In the nose of a drone this block carries the shaft on which the whole camera mount rolls, with two bearings of 15 x 24 x 5 mm, 37 mm between centres; a separate spacer tube, 32 mm long, fits in the bore and holds their outer rings apart. The shaft's axis lies 2 mm above the lower frame plate and 28 mm below the upper one; counting back from the block's front face, M3 screws come through the upper plate at 12 mm, 9 mm either side of the axis, and through the lower plate at 12 and 37 mm, 20 mm either side, and the lower plate has a 33 mm slot under the axis. The mount pulls down with 17 N, 146 mm ahead of the front face; a drive plate, which also backs the rear bearing, is screwed on behind with two M3 screws, 15.5 mm either side and 2 mm above the axis, and 30 blocks are needed a year.

The front bearing takes 17 x (148.5 + 37) / 37 = 85 N and the rear one 68 N, so alignment matters more than strength. I mill the block from 6061 and bore both seats as one straight 24 mm hole, which puts them on one axis.

The block is 42 mm long: 37 mm plus one bearing's width. A barrel of 28 mm diameter leaves 2 mm round the bearings and passes through the lower plate's slot. Two feet, 47 mm over all and 8 mm thick, take the four lower screws.

Only the front 17 mm rises to the upper plate. This head tapers upward and has an 11 mm hole above the bore to save weight. Two tapped holes in the front face, 14.8 mm either side, take screws with 9 mm washers, which overlap the front bearing's outer ring by just over 1 mm and keep it in.

The model, in build123d:

```python
"""Roll housing. Its origin is on the roll axis in the front face, and z points forward."""

from build123d import *

M3 = 3
M3_CORE = 2.5
TAP_DEPTH, PILOT_DEPTH = 8, 10  # blind M3 holes
LEAD_IN = 0.4
SIDES = (1, -1)
FRAME_GAP = 30
GIMBAL_Z = -13
ROLL_BEARING = (15, 17.9, 24, 5)
HOUSING_FRONT, HOUSING_LENGTH, HOUSING_HEAD, HOUSING_BOSS = -124, 42, 17, 14  # only its head reaches the top plate
HOUSING_FOOT = (23.5, 8)
HOUSING_WAIST = (18, 12.5)
HOUSING_EYE = (7, 11)
HOUSING_TOP_SCREW, HOUSING_FOOT_SCREW, HOUSING_SCREW_ROWS = 9, 20, (-112, -87)
RETAINERS, SERVO_PLATE_SCREWS = [(s * 14.8, 4) for s in SIDES], [(s * 15.5, 2) for s in SIDES]
PLATE_IN = FRAME_GAP / 2
ON_BASE = (Align.CENTER, Align.CENTER, Align.MIN)
HANGING = (Align.CENTER, Align.CENTER, Align.MAX)


def both_sides(half):
    return half + [(-x, y) for x, y in reversed(half)]


def blind_m3(places):
    with Locations(*places):
        Cylinder(M3 / 2, TAP_DEPTH, align=HANGING, mode=Mode.SUBTRACT)
        Cylinder(M3_CORE / 2, PILOT_DEPTH, align=HANGING, mode=Mode.SUBTRACT)


def at(x=0, y=0, z=0, way="+z"):
    """A place whose own z points the given way."""
    turn = {"+z": (0, 0, 0), "-z": (180, 0, 0), "+x": (0, 90, 0), "-x": (0, -90, 0), "+y": (-90, 0, 0), "-y": (90, 0, 0)}[way]
    return Location((x, y, z), turn)


HOUSING_TOP_HOLES = [(s * HOUSING_TOP_SCREW, HOUSING_SCREW_ROWS[0]) for s in SIDES]
HOUSING_FOOT_HOLES = [(s * HOUSING_FOOT_SCREW, y) for y in HOUSING_SCREW_ROWS for s in SIDES]


def housing_face(head):
    """The boss between its two feet, with or without the head that rises to the top plate."""
    floor, roof = -PLATE_IN - GIMBAL_Z, PLATE_IN - GIMBAL_Z
    shoulder = floor + HOUSING_FOOT[1]
    with BuildSketch(mode=Mode.PRIVATE) as face:
        Polygon(*both_sides([(HOUSING_FOOT[0], floor), (HOUSING_FOOT[0], shoulder)] + head * [(HOUSING_WAIST[0], shoulder), (HOUSING_WAIST[1], roof)]), align=None)
        Circle(HOUSING_BOSS)
        fillet(face.vertices().filter_by(lambda v: v.Y < shoulder + 0.1 and 1 < abs(v.X) < HOUSING_FOOT[0] - 1 and abs(v.Y) > 1), 3.2)
    return face.sketch


floor, roof = -PLATE_IN - GIMBAL_Z, PLATE_IN - GIMBAL_Z
head, barrel = housing_face(True), housing_face(False)
with BuildPart() as housing:
    extrude(barrel, amount=HOUSING_LENGTH, dir=(0, 0, -1))
    extrude(head, amount=HOUSING_HEAD, dir=(0, 0, -1))
    Hole(ROLL_BEARING[2] / 2)
    Cone(ROLL_BEARING[2] / 2, ROLL_BEARING[2] / 2 + LEAD_IN, LEAD_IN, align=HANGING, mode=Mode.SUBTRACT)
    with Locations((0, HOUSING_EYE[0] - GIMBAL_Z)):
        Cylinder(HOUSING_EYE[1] / 2, HOUSING_HEAD, align=HANGING, mode=Mode.SUBTRACT)
    blind_m3([at(x, y) for x, y in RETAINERS] + [at(x, y, -HOUSING_LENGTH, "-z") for x, y in SERVO_PLATE_SCREWS] + [at(x, roof, HOUSING_FRONT - y, "+y") for x, y in HOUSING_TOP_HOLES])
    with Locations(*[at(x, floor, HOUSING_FRONT - y, "+y") for x, y in HOUSING_FOOT_HOLES]):
        Cylinder(M3 / 2, HOUSING_FOOT[1], align=ON_BASE, mode=Mode.SUBTRACT)

result = housing.part
```
